On a labelling head, a 4 mm vacuum hose follows an air slide to the suction pad. Something must carry its clips on the slide's moving table, or the hose will catch.

Set x along the slide and y across it, from the swing axis. The table's top is flat, from x 2 to 38 and from y −5 to 11 (beyond x 30.5, from y −20 to 20), with M3 threads 8 mm deep at (16, 2) and (29, 2). Three nylon clips belong at (2, 21), (25, 21) and (28, −9). Each has an 8 x 8 mm foot, 2.6 mm thick, and one M3 x 6 screw from the front. There's no access behind for nuts.

The head swings 90 degrees and slides 60 mm, up to 20 times a minute, so keep it light. The hose tugs with a few newtons. Plan on 60 a year.

All three clips lie wholly or partly off the table, their screws at most 10 mm beyond its edge, and the hose tugs only lightly. A flat plate does it, with no bends.

Its thickness comes from the clip screws. There's no room for nuts, so the plate itself is tapped. An M3 x 6 screw through a 2.6 mm foot has 3.4 mm left, and 3.42 mm sheet takes all of it, nearly seven turns. Thinner sheet would lose thread.

The outline follows the clips: 50 mm long and 30 wide, with a lobe down to y −14 for the lower clip. In aluminium 5052 it weighs about 14 g, which the slide won't notice. Two 3.4 mm holes take the screws into the table. A slot, 40 x 2.5 mm, runs along the upper part.

Laser cutting gives the outline, slot and holes in one go without tooling. The three threads are tapped afterwards in a jig. Rounded corners keep the hose from chafing.

CAD program (CadQuery, mm):

```python
"""Hose plate."""

import cadquery as cq

CLEARANCE = {2.5: 2.9, 3: 3.4, 4: 4.5, 5: 5.5}
HOSE_PLATE_THICK, HOSE_PLATE_SCREWS, HEAD_CLIPS = 3.42, [(16, 2), (29, 2)], [(2, 21, 0), (25, 21, 0), (28, -9, 180)]

# corners (x, y, radius)
corners = [(-8, -5, 5), (20, -5, 3), (24, -14, 2), (42, -14, 3), (42, 25, 3), (-8, 25, 4)]

plate = cq.Workplane("XY").polyline([corner[:2] for corner in corners]).close().extrude(HOSE_PLATE_THICK)
for x, y, radius in corners:
    corner_edge = cq.selectors.NearestToPointSelector((x, y, HOSE_PLATE_THICK / 2))
    plate = plate.edges("|Z").edges(corner_edge).fillet(radius)

plate = (
    plate.faces(">Z")
    .workplane(origin=(0, 0, 0))
    .pushPoints([(17, 13)])
    .slot2D(40, 2.5)
    .cutThruAll()
)
plate = (
    plate.faces(">Z")
    .workplane(origin=(0, 0, 0))
    .pushPoints(HOSE_PLATE_SCREWS)
    .hole(CLEARANCE[3])
)
plate = (
    plate.faces(">Z")
    .workplane(origin=(0, 0, 0))
    .pushPoints([clip[:2] for clip in HEAD_CLIPS])
    .hole(3)
)

result = plate
```
